We need the part that stops a robot's waist just after a full turn, in either direction. It stands upright on a 20 mm pin in the base and tips 14° to either side, in a slot 23 mm wide at the pin.

Measure upward from the pin's axis. A rubber collar, 48 mm wide, 25 mm deep and 24 mm high, goes round the part with its top at 84 mm, and lies against a cheek of the base. A lug on the turning frame, 28 mm wide with upright sides, sweeps round between 143 and 190 mm. From either side it must tip the part onto the far cheek and be stopped there in the same pass; it never gets past.

The drive's peak is 1,700 N m, at 185 mm from the waist axis. The part must survive that. In a runaway it should give way before the base does, and be cheap to renew. It lives in wet dust. Quantity: 2,000 a year.

The peak force is 1,700 / 0.185 = 9.2 kN. The part must stay elastic at that and bend above it, so it is ductile S355 plate, 20 mm thick, laser cut, drilled and painted.

At the collar it is 34 mm wide, which leaves 7 mm of rubber towards each cheek. The lug touches the head about 93 mm above the collar's middle. The stress there is at most 9,200 × 93 / (20 × 34² / 6) = 222 MPa, against 345 for plate this thick.

Above the collar the sides taper towards a 20 mm neck. Width falls with the bending moment, so an overrun bends a long stretch and not one section. Yielding starts near 14 kN.

The head widens again to 34 mm and is round. It meets the lug's upright side smoothly at either lean. The foot is 40 mm wide round a 20.25 mm hole, so the dog tips freely on its pin.

The part in OpenSCAD (millimetres):

```openscad
// Stop dog, lying flat: the pin's axis is the Z axis, and upward from the pin is +X.

$fn = 96;

DOG_L = 185;
DOG_NECK = 84;
DOG_W = 34;
DOG_T = 20;
PIVOT_D = 20;

// An outline from its half at v >= 0.
function both_sides(half) = concat(
    half,
    [for (i = [len(half) - 1 : -1 : 0]) if (half[i][1] != 0) [half[i][0], -half[i][1], half[i][2]]]
);

// Corners as [u, v, radius]
STOP_DOG = both_sides([
    [DOG_L, DOG_W / 2, DOG_W / 2],
    [DOG_L - 24, DOG_W / 2, 16],
    [DOG_L - 38, 10, 12],
    [DOG_NECK, DOG_W / 2, 0],
    [44, DOG_W / 2, 0],
    [10, PIVOT_D, 0],
    [-PIVOT_D, PIVOT_D, PIVOT_D]
]);

function xy(p) = [p[0], p[1]];
function unit(v) = v / norm(v);
function turned(v, angle) = [
    v[0] * cos(angle) - v[1] * sin(angle),
    v[0] * sin(angle) + v[1] * cos(angle)
];

// The points of one corner's arc, or the corner itself if it is sharp.
function corner(before, here, after, radius) =
    radius == 0 ? [here] :
    let (
        a = unit(before - here),
        b = unit(after - here),
        half = acos(a * b) / 2,
        centre = here + unit(a + b) * radius / sin(half),
        start = here + a * radius / tan(half) - centre,
        sweep = sign(cross(b, a)) * (180 - 2 * half),
        steps = ceil($fn * abs(sweep) / 360)
    )
    [for (k = [0 : steps]) centre + turned(start, sweep * k / steps)];

// The face inside an outline.
module sheet(outline) {
    n = len(outline);
    polygon([
        for (i = [0 : n - 1])
            each corner(
                xy(outline[(i + n - 1) % n]),
                xy(outline[i]),
                xy(outline[(i + 1) % n]),
                outline[i][2]
            )
    ]);
}

linear_extrude(height = DOG_T)
    difference() {
        sheet(STOP_DOG);
        circle(d = PIVOT_D + 0.25);
    }
```
